In a motor's holding brake, 3,000 a year, this disc turns with the shaft until springs clamp it with 630 N between a steel armature and a fixed steel plate; it must then hold at least 7.5 N·m, dry, at the lining's lowest friction. Taking the armature side as datum, the plate lies 4 mm away and has a 49 mm bore, and three 6 mm posts on a 71 mm circle stand round the disc. It slides on a hub 32 mm square with its corners turned to 40 mm, which starts 0.8 mm from the datum with a 2.5 mm long conical nose and runs on through the plate; the hub enters the disc blind during assembly.

The whole disc is made of friction material, a phenolic resin with aramid fibre, so no lining has to be bonded on. It is pressed and cured in a shut mould.

The posts leave a 65 mm circle, so the disc is 62 mm across. Raised lands from 50 to 62 mm put the friction at 28 mm mean radius: 2 × 630 × 0.22 × 0.028 = 7.8 N·m at the lowest friction. The web inside them is 3.4 mm thick and touches neither steel face. Both lands are faced to 4 mm, since this thickness sets the brake's air gap.

Behind its nose the hub is fully square only from 3.3 mm, so a 4 mm disc would have 0.7 mm of drive. A 47 mm boss, which ends 9 mm from the datum, passes through the plate's bore and gives about 4 mm. The opening is broached 32.1 mm square, so the disc slides freely, and a funnel in the boss guides the hub in.

The part in CadQuery (millimetres):

```python
"""Friction disc. Both lands are faced, since its thickness sets the air gap, and the opening is broached."""

from math import radians, tan
import cadquery as cq

MOULD_DRAFT = 1
DISC_T = 4
DISC_D, LINING_ID, DISC_WEB, DISC_STOCK = 62, 50, 3.4, 0.3
DISC_BOSS_D, DISC_BOSS_L, DISC_CORNER, DISC_FUNNEL = 47, 9, 4, 1.8
HUB_FLATS = 32
HUB_PLAY = 0.1


def lean(depth, angle):
    return depth * tan(radians(angle))


def disc_opening(stock=0):
    width = HUB_FLATS + HUB_PLAY - 2 * stock
    return cq.Sketch().rect(width, width).vertices().fillet(DISC_CORNER - stock)


lining, rim, boss, step, s = LINING_ID / 2, DISC_D / 2, DISC_BOSS_D / 2, (DISC_T - DISC_WEB) / 2, DISC_STOCK

# A raised land on both sides and a boss; the rim's draft starts at the moulded face, below the faced land
disc = (
    cq.Workplane("XZ")
    .polyline([
        (0, step),
        (lining - step, step),
        (lining, 0),
        (rim - lean(s, MOULD_DRAFT), 0),
        (rim - lean(DISC_T + s, MOULD_DRAFT), DISC_T),
        (lining, DISC_T),
        (lining - step, DISC_T - step),
        (boss, DISC_T - step),
        (boss - lean(DISC_BOSS_L - DISC_T, MOULD_DRAFT), DISC_BOSS_L),
        (0, DISC_BOSS_L),
    ])
    .close()
    .revolve(360, (0, 0), (0, 1))
)

# The funnel for the hub is moulded, so it starts from the opening with stock
funnel = (
    cq.Workplane("XY", origin=(0, 0, DISC_BOSS_L - DISC_FUNNEL))
    .placeSketch(disc_opening(s))
    .extrude(DISC_FUNNEL, taper=-30)
)
opening = cq.Workplane("XY").placeSketch(disc_opening()).extrude(DISC_BOSS_L)

result = disc.cut(funnel).cut(opening)
```
